- Carries one wheel's shaft on the outside of a farm robot's hull wall.
- Datum: the wall's outer face, z = 0, on the shaft's axis; z points outward.
- The wall is 6.5 mm thick, with a 60.6 mm hole and four 9 mm holes on an 80 mm circle. M8 x 16 screws come from inside.
- Two 6005 bearings (25 x 47 x 12) with 36 mm spacers between them occupy z = -30 to 30.
- A 30 x 52 x 7 shaft seal runs on the shaft's collar outside them.
- Room: a chain wheel turns inboard of z = -35. The wheel hub begins at z = 45, and its skirt, 63 mm inside, reaches back to z = 35.
- Load: 640 N upward at z = 57, and 640 N sideways where the tyre meets the ground, 170 mm below the axis.
- Mud and water must reach neither bearings nor hull.
- 120 a year.

Two bearings on one shaft must be in line, so both seats are one 47 mm bore, turned in a single chucking from 6061-T6 bar. Spigot and flange follow, then the threads are milled.

A 3 mm lip at the inner end stops the bearings at z = -30. A circlip groove at z = 30 holds them from outside. Beyond it, a 52 mm bore from z = 35 takes the seal against a shoulder.

The body is 60 mm across and runs from z = -33 to 43. It passes the wall's hole, stays 2 mm off the chain wheel and fits under the hub's skirt.

The loads tilt the housing with 640 x (57 + 170) = 145 N m. Opposite pairs of screws stand 56.6 mm apart, so each takes about 1.3 kN. The flange is 108 mm across and 18 mm thick, and its M8 threads are blind, 12 mm deep. An O-ring groove outside the screw circle seals the face, and no water can pass through the threads.

The model, in FreeCAD:

```python
"""Bearing housing."""

import math
import FreeCAD as App
import Part
from FreeCAD import Vector

BEARING_D = 47
BEARING_W = 12
SPACER_L = 36
SPIGOT_D = 60
FLANGE_D = 108
FLANGE_T = 18
HOUSING_CIRCLE = 80
HOUSING_THREAD = 12
HOUSING_Z, LIP_D = (-33, 43), 41
CIRCLIP_GROOVE = (49.5, 1.85)  # DIN 472 for a 47 bore
ORING_D = 95
ORING_GROOVE = (2.7, 1.5)
SEAL_D = 52
SEAL_Z = 35
BEARING_Z = SPACER_L / 2 + BEARING_W
Z = Vector(0, 0, 1)


def half_section(*points):
    """(radius, z) points, to be revolved about z."""
    corners = [Vector(r, 0, z) for r, z in points]
    return Part.Face(Part.makePolygon(corners + corners[:1]))


def on_circle(across, count, start=0):
    return [(across / 2 * math.cos(a), across / 2 * math.sin(a)) for a in (math.radians(start + 360 * k / count) for k in range(count))]


(z0, z1), spigot, bore, flange = HOUSING_Z, SPIGOT_D / 2, BEARING_D / 2, FLANGE_D / 2
seal, groove, groove_end = SEAL_D / 2, CIRCLIP_GROOVE[0] / 2, BEARING_Z + CIRCLIP_GROOVE[1]
section = half_section((LIP_D / 2, z0), (spigot - 1, z0), (spigot, z0 + 1), (spigot, 0), (flange - 0.5, 0), (flange, 0.5), (flange, FLANGE_T - 1),
                       (flange - 1, FLANGE_T), (spigot, FLANGE_T), (spigot, z1 - 1), (spigot - 1, z1), (seal + 0.6, z1), (seal, z1 - 1), (seal, SEAL_Z),
                       (bore + 0.5, SEAL_Z), (bore, SEAL_Z - 0.5), (bore, groove_end),
                       (groove, groove_end), (groove, BEARING_Z), (bore, BEARING_Z), (bore, -BEARING_Z), (LIP_D / 2, -BEARING_Z))
part = section.revolve(Vector(0, 0, 0), Z, 360)

oring = Part.makeCylinder(ORING_D / 2 + ORING_GROOVE[0], ORING_GROOVE[1])
oring = oring.cut(Part.makeCylinder(ORING_D / 2, ORING_GROOVE[1]))
part = part.cut(oring)

for x, y in on_circle(HOUSING_CIRCLE, 4, 45):
    part = part.cut(Part.makeCylinder(4, HOUSING_THREAD, Vector(x, y, 0), Z))  # M8, blind, so that no water passes the O-ring by

result = part
Part.show(result)
```
